- Two of these sit in each gas needle valve, one below and one above a soft packing, and keep it from creeping out along the stem.
- Datum: the floor of the packing box.
- Box: 8 mm bore, 6.4 mm deep; the floor has a 6 mm hole.
- Stem: 4.96 mm, turning and rising. Its 6 mm shoulder comes up through the floor's hole and must stop against the lower ring.
- Packing: 3 mm long, 5 mm bore, 8 mm outside.
- Gland nut: presses the upper ring. Run right down, it stops at the end of its thread, with its floor 0.1 mm short of the box's rim. It needs at least 1.5 mm of squeeze in hand.
- Gas to 6 bar, oxygen included.
- Three valves a machine: 18,000 a year.

The ring has to bridge two gaps and stay hard. Turned C360 does that, doesn't score the stem and is safe in oxygen. At 18,000 a year it is one short run on a bar lathe.

The bore is 5.1 mm and the outside 7.9 mm. That leaves 0.07 mm at the stem and 0.05 mm at the box, too little for the packing to creep through, yet the stem turns free. The lower ring rests on the floor outside the 6 mm hole. Inside it, 0.45 mm of its face is left to catch the stem's shoulder.

The length follows from the squeeze. Two rings and the packing must stand at least 6.4 + 0.1 + 1.5 = 8 mm tall. At 2.5 mm each they make 8 mm, so the nut has 1.5 mm to go, just what it needs and nothing over. The upper ring then starts 0.9 mm inside the box, enough to guide it. Both ends are alike, so it can't go in wrong.

CAD program (CadQuery, mm):

```python
"""Packing ring."""

import cadquery as cq

BOX_R = 4
RING_L = 2.5

result = cq.Workplane("XY").circle(BOX_R - 0.05).circle(2.55).extrude(RING_L)
```
